Each blade of a robotic mower hangs on one of these, under a spinning plastic disc. The owner undoes it to change blades, with whatever screwdriver is in the house.

- Disc: an M4 threaded insert, 8 mm deep, 5 mm across, flush with the disc's flat underside.
- Blade: 0.6 mm thick, 18 mm wide, with a 6.3 mm hole. It must swing freely when the screw is fully tight, also with dried grass in the joint.
- The blade pulls sideways with 16 N at 2,900 rpm, and now and then hits a stone.
- The head runs closest to the ground, through wet grass, and shouldn't catch it.
- Volume: 90,000 a year, plus those sold with spare blades.

A tight screw and a loose blade call for a shoulder. It is 6 mm across and 1.4 mm long, so it stops against the insert and leaves the 0.6 mm blade 0.8 mm of play, enough for dried grass to break up. Above it, a short neck and 5.5 mm of M4 thread take up 7 mm, just short of the insert's depth.

A plain thread could shake loose and throw the blade, so this one has a nylon locking patch, and a new screw goes in with each new blade.

The neck is 2.9 mm across and 1.5 mm long, and is rolled in with the thread. No thread can be rolled right up to a shoulder, so without the neck the screw would jam in the flush insert about a pitch, 0.7 mm, before the shoulder seats. The blade's 16 N acts up to 1.1 mm from the insert, which is 2.6 mm from the neck's far end. It bends the neck with 17 MPa at most, so soft steel will do.

The head is 11 mm wide and overlaps the hole by more than 2 mm on each side, so a worn blade can't slip over it. It is only 2.2 mm high, with a bevelled edge that lets grass slide past. A plain slot, 1.2 mm wide, fits common screwdrivers and is easily scraped clean.

At this volume I have it headed from wire, with the thread rolled and the whole screw zinc plated. The locking patch goes on last, over the zinc. Turning would waste most of the bar.

The part in CadQuery (millimetres):

```python
"""Blade screw."""

import cadquery as cq

BLADE_SCREW = (11, 2.2, 6, 1.4, 7)  # head and its height, shoulder and its length, length of the M4 thread with its neck; the thread has a nylon locking patch
BLADE_NECK = (2.9, 1.5)  # diameter and length of the neck that lets the shoulder seat on the insert
BLADE_SLOT = (1.2, 1.1)

head, height, shoulder, grip, thread = BLADE_SCREW
screw = (
    cq.Workplane("XZ")
    .polyline([
        (0, -grip - height),
        (head / 2 - 1, -grip - height),
        (head / 2, -grip - 1),
        (head / 2, -grip),
        (shoulder / 2, -grip),
        (shoulder / 2, 0),
        (BLADE_NECK[0] / 2, 0),
        (BLADE_NECK[0] / 2, BLADE_NECK[1]),
        (2, BLADE_NECK[1]),
        (2, thread - 0.5),
        (1.5, thread),
        (0, thread),
    ])
    .close()
    .revolve(360, (0, 0, 0), (0, 1, 0))
)
slot = cq.Workplane("XY", origin=(0, 0, -grip - height)).box(head + 2, BLADE_SLOT[0], 2 * BLADE_SLOT[1])

result = screw.cut(slot)
```
